Needed: the floor of a 1.1 kg quadcopter's electronics bay, 300 a year. Its tail edge also rests on the ground, in wet grass. Positions are (x, y) from the centre line and arm pivots, y to the tail.
- Six posts above, held by M3 screws from below: (±19.8, −26), (±27.5, 0), (±11, 74.5).
- Flight stacks on 30.5 and 20 mm squares, M3, centred on y = 21.
- Video transmitters: 20 mm square, M3, at y = 56, and 25.5 mm square, M2, at y = −16.
- Two upright nose plates, 2.5 mm thick with inner faces 25 mm apart, stand on it. Each has a tab 6 mm long and 2.3 mm high at y = −44.5, its outer edges bevelled 0.7 mm.
- A landing skid is clamped underneath by M3 screws at (±9.5, −39.5).
- Two screws with 5.7 mm heads must pass up through the floor at (±6.8, −30) to reach the deck above.
- Keep it light.

A flat floor with many holes suits 2.5 mm carbon fibre laminate, 3K and quasi-isotropic, milled to a 64 × 154.5 mm outline. Phenolic laminate would bend several times as far, and takes up water at its cut edges. Carbon conducts, so the boards must stand clear of the floor. It is widest at the pivot posts and tapers to the tail.

The 30.5 mm stack sets the width behind the hub. Its rear screws keep about 3 mm of sheet outside them.

To save mass, a cross-shaped window is cut between the screws of each board. Its arms run between the holes, so even the 20 mm pattern keeps 2.4 mm from hole to window.

A slot of 20 × 6.2 mm at y = −30 passes both 5.7 mm screw heads and the key, so the pieces above can be screwed on with the floor in place.

The tab slots are 2.6 × 6.1 mm, with cutter reliefs at the inner corners so that the tabs seat. The tabs are 2.3 mm high and stay inside the sheet, so the skid lies flat.

The model, in build123d:

```python
"""Lower plate."""

from build123d import *

def pairs(*points):
    """Each point and its mirror image across the centre line."""
    return [(side * x, y) for x, y in points for side in (1, -1)]


PLATE_T = 2.5
EDGE = 0.3  # chamfer on routed and turned edges
M3_CLEAR = 3.2
M2_CLEAR = 2.2
BAY = 25
PIVOT = (27.5, 0)
MOUNT_SCREW = (6.8, -30)  # goes in through the rear slot of the grille
FRONT_STANDOFF = (19.8, -26)
TAIL_STANDOFF = (11, 74.5)
NOSE_Y, TAIL_Y = -52.5, 102
LOWER_PLATE = [(20.5, NOSE_Y, 3), (25.5, -15, 6), (32, -6, 5), (32, 5, 5), (20.5, 17, 8), (19.5, 47, 20), (16, 88, 20), (13.5, 99, 4), (8, TAIL_Y, 4)]
STACK_Y, STACK_LARGE, STACK_SMALL = 21, 30.5, 20  # flight stacks 30.5 x 30.5 and 20 x 20, M3
REAR_VIDEO_Y, REAR_VIDEO = 56, 20  # video transmitter 20 x 20, M2 or M3
FRONT_VIDEO_Y, FRONT_VIDEO = -16, 25.5  # digital air unit 25.5 x 25.5, M2
GRILLE = [(-46, 18, 3), (-39.5, 11, 3), (MOUNT_SCREW[1], 20, 6.2)]  # y, length, width
BELLY_WINDOWS = [([(0, 85.5)], (12, 25, 3)), (pairs((20.5, -5.5)), (6, 17, 3))]
BOARD_WINDOWS = [(-12, (18, 23), (28, 10)), (STACK_Y, (12, 36), (30, 12)), (REAR_VIDEO_Y, (12, 27), (27, 12))]  # y, stem and bar of a cross
CAGE_W = BAY  # between the inner faces of the nose plates
FOOT_TAB = -44.5
TAB_L = 6
TAB_PLAY, SLOT_R = 0.1, 1.15  # the slots are cut to the measured sheet
SKID_SCREW = (9.5, -39.5)


def outline(corners):
    """A polygon with a radius at each corner."""
    with BuildSketch() as shape:
        with BuildLine():
            FilletPolyline([c[:2] for c in corners], radius=[c[2] if len(c) > 2 else 0 for c in corners], close=True)
        make_face()
    return shape.sketch


def both_sides(half):
    """The whole outline from its half on +x."""
    return outline(half + [(-x, y, r) for x, y, r in reversed(half)])


def pointed(width, length, point):
    """A hexagonal window, long in y."""
    side = [(width / 2, point - length / 2, 2), (width / 2, length / 2 - point, 2), (0, length / 2, 1.5)]
    return outline(side + [(-x, -y, r) for x, y, r in side])


def rims(solid, axis=Axis.Z):
    """The edges of the two outermost faces along an axis."""
    levels = solid.faces().filter_by(axis).group_by(axis)
    return (levels[0] + levels[-1]).edges()


def square(y, size):
    """The four screws of a board on the centre line."""
    return pairs((size / 2, y - size / 2), (size / 2, y + size / 2))


STACK_SCREWS = square(STACK_Y, STACK_LARGE)
BOARD_HOLES = {M3_CLEAR: STACK_SCREWS + square(STACK_Y, STACK_SMALL) + square(REAR_VIDEO_Y, REAR_VIDEO), M2_CLEAR: square(FRONT_VIDEO_Y, FRONT_VIDEO)}
STANDOFFS = pairs(FRONT_STANDOFF, PIVOT, TAIL_STANDOFF)


def tab_slots(y):
    """Round corners outside, where the nose plate's tab is bevelled, and cutter reliefs inside."""
    width, length, inside = PLATE_T + TAB_PLAY, TAB_L + TAB_PLAY, (CAGE_W - TAB_PLAY) / 2
    with BuildSketch() as slots:
        with Locations((inside, y)):
            add(outline([(0, -length / 2, 0), (width, -length / 2, SLOT_R), (width, length / 2, SLOT_R), (0, length / 2, 0)]))
            with GridLocations(0, length - 2 * SLOT_R, 1, 2):
                Circle(SLOT_R)
        mirror(about=Plane.YZ)
    return slots.sketch


def cross(y, stem, bar):
    """A window between the four screws of a board."""
    with BuildSketch() as window:
        with Locations((0, y)):
            Rectangle(*stem)
            Rectangle(*bar)
        fillet(window.vertices(), 2)
    return window.sketch


with BuildPart() as plate:
    with BuildSketch():
        add(both_sides(LOWER_PLATE))
        for places, window in BELLY_WINDOWS:
            with Locations(places):
                add(pointed(*window), mode=Mode.SUBTRACT)
        for window in BOARD_WINDOWS:
            add(cross(*window), mode=Mode.SUBTRACT)
        for y, length, width in GRILLE:
            with Locations((0, y)):
                SlotOverall(length, width, mode=Mode.SUBTRACT)
    extrude(amount=PLATE_T)
    chamfer(rims(plate), EDGE)
    extrude(tab_slots(FOOT_TAB), PLATE_T, mode=Mode.SUBTRACT)
    with Locations(STANDOFFS + pairs(SKID_SCREW)):
        Hole(M3_CLEAR / 2)
    for d, places in BOARD_HOLES.items():
        with Locations(places):
            Hole(d / 2)

result = plate.part
```
